The flight controller of a multirotor drone measures motion with gyros and accelerometers, and rotor vibration must be kept from it. Its flat base has no screw holes and is 40 × 58 mm with 4 mm corners, and it weighs 45 g. It sits centred over a flat laminate plate, and its plugs enter at the sides, 7 mm above the base. In the hover the rotors shake the plate at about 68 Hz, and their two blades at 137 Hz. The mount between the two may raise the controller by up to 10 mm and must keep it square to the frame. It stays dry under a cover. Yearly need: 500.

Rubber posts at the corners would need holes that the controller doesn't have. One sheet of foam under nearly the whole base would keep it square and damp in every direction, but it is too stiff to filter the rotors' shaking. Four small foam blocks under the corners are soft enough and need no holes.

The pad is one of these blocks, a 10 mm cube cut from 10 mm foam sheet and glued to both faces. Each controller takes four, so 2,000 are needed a year. Their centres lie 14 mm to the sides of the controller's middle and 22 mm along it, in the corners of a 38 × 54 mm outline. So they stay 1 and 2 mm inside the base, where no edge sticks out to catch a plug or lead, and even their sharp corners lie 0.4 mm inside the controller's round ones. The 45 g rest on 400 mm², or 0.44 N / 400 mm² = 1.1 kPa. That is a light load, so the foam must be soft to filter 68 Hz at all. Filtering starts only when the controller's own frequency on the foam is below 68 / √2 = 48 Hz, which allows a stiffness of 0.045 kg × (2π × 48)² = 4.1 N/mm. A single 3 mm sheet of 38 × 54 mm, or about 2,050 mm², would need a foam modulus of 4.1 × 3 / 2,050 = 0.006 N/mm² = 6 kPa. Even soft polyurethane foam has about 50 kPa. With it the sheet would have 34 N/mm and resonate at 139 Hz, so it would magnify the blades' 137 Hz.

The blocks therefore have a fifth of the sheet's area and use all the 10 mm of height that the mount may take. At 50 kPa they have 0.05 × 400 / 10 = 2 N/mm together, which gives 34 Hz and passes on about a third of the shaking at 68 Hz, and less at 137 Hz. They sag by only 0.2 mm, and their wide stance keeps the controller square. The foam's grade has to be settled by measuring vibration in the hover.

The model, in CadQuery:

```python
"""Damping pad: one of the four foam blocks under a flight controller."""

import cadquery as cq

# The four blocks are centred 14 mm to the sides of the controller's middle and 22 mm along it
length = 10
width = 10
thick = 10  # all the height that the mount may take

result = cq.Workplane("XY").box(length, width, thick, centered=(True, True, False))
```
